We need 300 brackets a year to hold a servo motor and a ball screw's thrust bearings in line between two uprights of a robot's lift, in air at up to 40 °C. From the screw's axis and the motor's face below, the motor has a Ø50 pilot 3 high and four M5 screws on Ø70, at 45°; a bearing cup sits on top at 72 mm, with a Ø38 spigot 16 long and four M4 screws on Ø47, at 0°; and the uprights' inner faces are 72 apart, with M6 screws 10 mm to each side of the axis at heights of 22 and 58. A Ø32 coupling turns between 17 and 51 mm up and has clamp screws to be reached from the front, a moving shelf passes 34 mm behind the axis, a round cover of 128 mm inner radius is centred 92 mm behind it, and the screw pushes or pulls with up to 4,200 N.

One block of 6061-T6, 72 x 60 x 72 mm, joins everything. The cup's bore, the motor's pilot and the sides that meet the uprights are milled in one set-up, so that motor and screw share an axis and the coupling need not bend.

The Ø38 bore runs right through, which leaves 3 mm round the coupling. A Ø50 recess, 4 deep, centres the motor. In front, a window 28 wide and 38 high, from 15 to 53 mm up, opens on the coupling's full height and its clamp screws.

Eight M6 screws come in from the sides and share the thrust as 4,200/8 = 525 N each. Their threads are 13.5 deep, and the drilled ends stop short of the bore.

At 60 deep, the block clears the moving shelf by 4 mm. Its upright edges are chamfered 3 mm: with sharp corners it would come within 0.8 mm of the round cover, and now it keeps 1.6.

The model, in OpenSCAD:

```openscad
// Lift bracket. The bearing cup above, the motor below, and a window to the coupling between them.

$fn = 96;
eps = 0.01;

LEAD_IN = 0.5;
PITCH = [[4, 0.7], [5, 0.8], [6, 1]];

// Points evenly spaced on a bolt circle.
function bolt_circle(diameter, count, start = 0) =
    [for (k = [0 : count - 1])
        let (angle = start + 360 * k / count)
        diameter / 2 * [cos(angle), sin(angle)]];

UPRIGHT_T = 12;
UPRIGHT_X = 42;
UPRIGHT_HOLES = [-10, 10];
BRACKET_WINDOW = [28, 38];
WINDOW_R = 6;
BRACKET_BORE = 38;
BRACKET_Z = 470;
BRACKET_H = 72;
BRACKET_D = 60;
BRACKET_LEVELS = [22, 58];
BRACKET_W = 2 * UPRIGHT_X - UPRIGHT_T;
BRACKET_CHAMFER = 3;
CAP_BOLTS = bolt_circle(47, 4);
MOTOR_PILOT = 50;
MOTOR_BOLTS = bolt_circle(70, 4, 45);
COUPLING_L = 34;
COUPLING_Z = 487;

// The cutters below go down from z = 0, with the Z axis pointing out of the metal.

module drill(diameter, depth) {
    translate([0, 0, -depth])
        cylinder(d = diameter, h = depth + eps);
}

// Blind tapped hole, drilled three pitches deeper than the thread.
module tap(size, depth) {
    pitch = lookup(size, PITCH);
    drill(size, depth);
    drill(size - pitch, depth + 3 * pitch);
}

module lead_in(diameter, size = LEAD_IN) {
    translate([0, 0, -size])
        cylinder(r1 = diameter / 2, r2 = diameter / 2 + size + eps, h = size + eps);
}

// An H7 bore with its lead-in.
module bore_seat(diameter, depth) {
    drill(diameter, depth);
    lead_in(diameter);
}

module block() {
    linear_extrude(BRACKET_H)
        hull() {
            square([BRACKET_W - 2 * BRACKET_CHAMFER, BRACKET_D], center = true);
            square([BRACKET_W, BRACKET_D - 2 * BRACKET_CHAMFER], center = true);
        }
}

// Opens the front of the bore to the coupling.
module window() {
    translate([0, 0, COUPLING_Z + COUPLING_L / 2 - BRACKET_Z])
        rotate([90, 0, 0])
            linear_extrude(BRACKET_D / 2 + eps)
                offset(r = WINDOW_R)
                    square(BRACKET_WINDOW - 2 * [WINDOW_R, WINDOW_R], center = true);
}

difference() {
    block();

    translate([0, 0, BRACKET_H])
        bore_seat(BRACKET_BORE, BRACKET_H);
    rotate([180, 0, 0])
        bore_seat(MOTOR_PILOT, 4);

    window();

    for (p = CAP_BOLTS)
        translate([p[0], p[1], BRACKET_H])
            tap(4, 10);

    for (p = MOTOR_BOLTS)
        translate([p[0], p[1], 0])
            rotate([180, 0, 0])
                tap(5, 10);

    for (side = [1, -1], y = UPRIGHT_HOLES, z = BRACKET_LEVELS)
        translate([side * BRACKET_W / 2, y, z])
            rotate([0, side * 90, 0])
                tap(6, 13.5);
}
```
